Three bundles of nylon bristles, 2.5 mm thick and 54 mm long, sweep dirt from the skirting toward a robot vacuum's mouth, and a hub must carry them. Heights are from the floor. The motor's 4 mm shaft points down to 8.5 mm; up to 14.9 mm it has a flat 1.5 mm from its axis, and its end is tapped M2, 4.5 mm deep. The hub turns in a well of 12 mm radius with its ceiling at 15.5 mm, which widens below 10 mm to 18 mm radius at the robot's underside, 8 mm up. The robot's side is 55.5 mm from the shaft; the bristles should just pass it and press on the floor with their tips. Torque is 0.02 N m at 160 rpm, and 0.08 N m when jammed. Rug edges 3 mm high pass underneath. The brush is a wear part that owners replace; 50,000 a year go into new robots.

I shape the hub as a saucer of 11 mm radius, its underside 5.5 mm above the floor and rounded at the edge, so it rides over rug edges. A neck rises from it round the shaft and stops 1.2 mm under the well's ceiling.

Each bundle sits in a rib, in a hole that droops 15 degrees. From a root 4.5 mm off the axis the bristles reach 4.5 + 54 x cos 15° = 57 mm, just past the robot's side. Free, their tips would lie about 4 mm below the floor, which gives the pressure. About 2 mm of wall remains between each root and the shaft.

The D-shaped socket grips 5.8 mm of shaft. When jammed, the flat presses with about 80 / (5.8 x 1.32² / 3) = 24 MPa, which moulded PA6 takes. An M2 screw from below, its head sunk, holds the hub and lets owners change it. The sloping holes are drilled after moulding, which saves three slides.

CAD program (CadQuery, mm):

```python
"""Brush hub. A round saucer, which rides over edges, with a rib for each tuft."""

import math

import cadquery as cq

DRAFT = 0.6
MACHINE_CLEAR = {2: 2.2, 3: 3.2}  # ISO 273, fine
RUNNING = 0.12
BRUSH_SEAT_Z = 17.5
BRUSH_HUB_R, BRUSH_HUB_Z = 11, (5.5, 8)
BRUSH_ROOT = (4.5, 9.6)
BRUSH_DROOP = 15
BRUSH_SHAFT = 4
BRUSH_SHAFT_L = 9
BRUSH_FLAT = 1.5
BRUSH_SCREW_Z = BRUSH_HUB_Z[0] + 1.6
BRUSH_ANGLES = (0, 120, 240)
TUFT_D = 2.5


def d_shaft(z0, z1, grow=0):
    r, flat = BRUSH_SHAFT / 2 + grow, BRUSH_FLAT + grow
    y = math.sqrt(r**2 - flat**2)
    return (
        cq.Workplane("XY", origin=(0, 0, z0))
        .moveTo(flat, -y)
        .threePointArc((-r, 0), (flat, y))
        .close()
        .extrude(z1 - z0)
    )


def disc(d, z0, z1):
    return cq.Workplane("XY", origin=(0, 0, z0)).circle(d / 2).extrude(z1 - z0)


drilled = True

(z0, z1), r = BRUSH_HUB_Z, BRUSH_HUB_R
top = BRUSH_SEAT_Z - 3.2
hub = (
    cq.Workplane("XZ")
    .polyline([(0, z0), (r - 0.1, z0), (r, z1), (4.2, z1), (3.9, top), (0, top)])
    .close()
    .revolve(360, (0, 0, 0), (0, 1, 0))
    .edges("<Z")
    .fillet(1.5)
)

x0, x1 = 3, r - 0.2
rib = (
    cq.Workplane("XY", origin=((x0 + x1) / 2, 0, z1))
    .placeSketch(cq.Sketch().rect(x1 - x0, 4.4).vertices().fillet(0.8))
    .extrude(BRUSH_ROOT[1] + 2.3 - z1, taper=DRAFT)
)
for a in BRUSH_ANGLES:
    hub = hub.union(rib.rotate((0, 0, 0), (0, 0, 1), a))

hub = (
    hub.cut(d_shaft(BRUSH_SEAT_Z - BRUSH_SHAFT_L, BRUSH_SEAT_Z, RUNNING / 2))
    .cut(disc(MACHINE_CLEAR[2], z0, BRUSH_SEAT_Z))
    .cut(disc(4.4, z0, BRUSH_SCREW_Z))
)

if drilled:
    droop = math.radians(BRUSH_DROOP)
    tuft = (
        cq.Workplane(
            cq.Plane(
                origin=(BRUSH_ROOT[0], 0, BRUSH_ROOT[1]),
                xDir=(0, 1, 0),
                normal=(math.cos(droop), 0, -math.sin(droop)),
            )
        )
        .circle(TUFT_D / 2)
        .extrude(9)
    )
    for a in BRUSH_ANGLES:
        hub = hub.cut(tuft.rotate((0, 0, 0), (0, 0, 1), a))

result = hub
```
